- This is the pivot between a helicopter's blade pitch arm and the link that drives it.
- Datum: the link's centre plane.
- The link's aluminium eye is 6 mm thick, 10 mm outside, with a 5 mm reamed hole.
- The arm's flat end, 7 × 8 mm, faces the eye 5 mm from the datum. The link must stay at that distance.
- An M3 screw with a 7 mm washer passes through the pivot into the arm and is tightened fully. The link must still swing freely but not wobble sideways.
- Load: up to 300 N across the pivot with the servos stalled.
- Motion: ±8° at 22 cycles a second, outdoors, with little lubrication.
- 30 needed a year.

A fully tightened screw must not pinch the link, so the bush is longer than the eye: 6.2 mm against 6 mm. The screw clamps the bush to the arm, and the link swings on it with 0.2 mm of end play.

A flange fills the space between eye and arm. Its thickness follows from the 5 mm offset: 5 − 6.2 / 2 = 1.9 mm. At 8 mm across it spans the arm's end and guides the side of the eye.

The outside is 4.96 mm, for 0.04 mm of running clearance in the reamed hole, and the bore is 3.1 mm for the screw. At 300 N the pressure is 300 / (5 × 6) = 10 MPa. Phosphor bronze bears that against aluminium with little grease. All diameters are turned from bar in one chucking, so bore and running surface share an axis.

The part in CadQuery (millimetres):

```python
"""Link bush. Z = 0 is the flange's face toward the eye; the link's centre plane lies at Z = 3.1 and the arm's end at Z = -1.9."""

import cadquery as cq

BUSH_D = 5
BUSH_L = 6.2
BUSH_FLANGE_D = 8
BALL_FOOT = 5

ARM_TIP_X = BALL_FOOT
BUSH_FLANGE_T = ARM_TIP_X - BUSH_L / 2

bush = (
    cq.Workplane("XY")
    .circle(BUSH_FLANGE_D / 2)
    .extrude(-BUSH_FLANGE_T)
    .faces(">Z")
    .workplane()
    .circle((BUSH_D - 0.04) / 2)
    .extrude(BUSH_L)
    .faces(">Z")
    .edges()
    .chamfer(0.3)
    .faces(">Z")
    .workplane()
    .hole(2 * 1.55)
)

result = bush
```
